Under a toy drone's belly, a thumb switches the craft on through this button, which must stay in place when the craft is shaken and must not be pressed by a flat floor. Taking the belly's inner face as zero and up as positive, the wall is 1 mm thick with a 6.3 mm hole, and a guard ring of 9.4 mm bore round it reaches down to −2. A switch on the board above has its 2 mm plunger's end at 1.3, needs 4 N and moves 0.25, and its body's underside is at 2.1; 200,000 craft are built a year.

The button is dropped into its hole from inside, before the belly is closed. A flange 7.6 mm across and 0.9 thick then keeps it captive, with no clip or screw.

Its 6 mm body has 0.15 mm of play all round. The face stands at −1.3: proud of the wall, so a thumb finds it, but 0.7 mm inside the guard ring, so a flat floor can't press it.

A post in the middle ends at 1.0, which leaves 0.3 mm to the plunger at rest. Small errors in height therefore don't hold the switch down. The whole stroke is 0.3 + 0.25 = 0.55 mm, and the flange still stays below the switch's body. At 4 N the 1.5 mm post bears 2.3 MPa.

ABS is ample for that. The piece is injection moulded, and the space round the post is hollow so that the face doesn't sink.

The model, in OpenSCAD:

```openscad
// Power button. z = 0 is the belly's inner floor.

$fn = 96;

WALL = 1.0;
POST_FOOT = 17.6;
DAMPER_FLANGE = 0.8;
BELLY_FOOT = 11;
BUTTON_D = 6;
BUTTON_GAP = 0.3;
SWITCH_H = 2.5;
MAIN_SIZE = [28, 50.5, 1.0];
MAIN_TOP = POST_FOOT - DAMPER_FLANGE;

MAIN_FACE = MAIN_TOP - MAIN_SIZE[2];

r = BUTTON_D / 2;
post = MAIN_FACE - SWITCH_H - BUTTON_GAP - BELLY_FOOT - WALL;

// A profile of radii and heights, revolved about z.
module turned(points) {
    rotate_extrude()
        polygon(points);
}

turned([
    [0, -1.3],
    [r - 0.2, -1.3],
    [r, -1.1],
    [r, 0],
    [r + 0.8, 0],
    [r + 0.8, 0.9],
    [r - 0.9, 0.9],
    [r - 1, -0.2],
    [0.85, -0.2],
    [0.75, post],
    [0, post]
]);
```
